Before using a stair climber, the attendant checks that the stair isn't too steep. The gauge for this is kept on the mast as a pack of three equal leaves. Design the leaf.

- The pack lies in a sheet-metal holder, 41 mm wide inside and 166 mm long, with a floor 1.5 mm thick.
- Two M4 x 16 button-head screws, 140 mm apart on the holder's centre line, pass through the pack and the holder's floor into a tapped plate 4 mm thick.
- The scale has 10 mm steps over 80 mm, centred between the screws, with every second line easy to pick out.
- It must stay readable after years of handling and wiping.
- Edges are touched by hand.
- 900 leaves a year

The screws limit the thickness. Of their 16 mm, the holder's floor takes 1.5 and the full thread 4, which leaves 10.5 mm for three leaves. At 3 mm each the pack is 9 mm thick, and a leaf is stiff enough to lay against a stair.

A leaf is 36 x 162 mm with 3 mm corners, so it lifts out of the 41 x 166 mm holder without catching. Its two 4.5 mm holes are 140 mm apart.

The scale is engraved, since print would wear off. The lines are 17 mm long every 20 mm and 11 mm long between, so the eye can count them. The same laser engraves the lines and cuts the outline, which keeps the scale true to the holes.

5052 aluminium makes a leaf of about 47 g. Tumbling takes off the sharp edges.

CAD program (CadQuery, mm):

```python
"""Gauge leaf. One of the three leaves of the folding stair gauge; its ticks give the stair's slope."""

import cadquery as cq

CLEAR = {3: 3.4, 4: 4.5, 5: 5.5, 6: 6.6, 8: 9, 10: 11}
GAUGE_L = 166
GAUGE_SCREWS = (-70, 70)

GAUGE_TICKS = [((4 if w % 20 else -2, w), (15, w)) for w in range(-40, 41, 10)]

leaf = (
    cq.Workplane("XY")
    .rect(36, GAUGE_L - 4)
    .extrude(3)
    .edges("|Z")
    .fillet(3)
    .faces(">Z")
    .workplane(origin=(0, 0, 3))
    .pushPoints([(0, w) for w in GAUGE_SCREWS])
    .hole(CLEAR[4])
)

ticks = cq.Workplane("XY", origin=(0, 0, 2.7))
for (x0, w), (x1, _) in GAUGE_TICKS:
    ticks = ticks.moveTo((x0 + x1) / 2, w).rect(x1 - x0, 0.2)

result = leaf.cut(ticks.extrude(0.3))
```
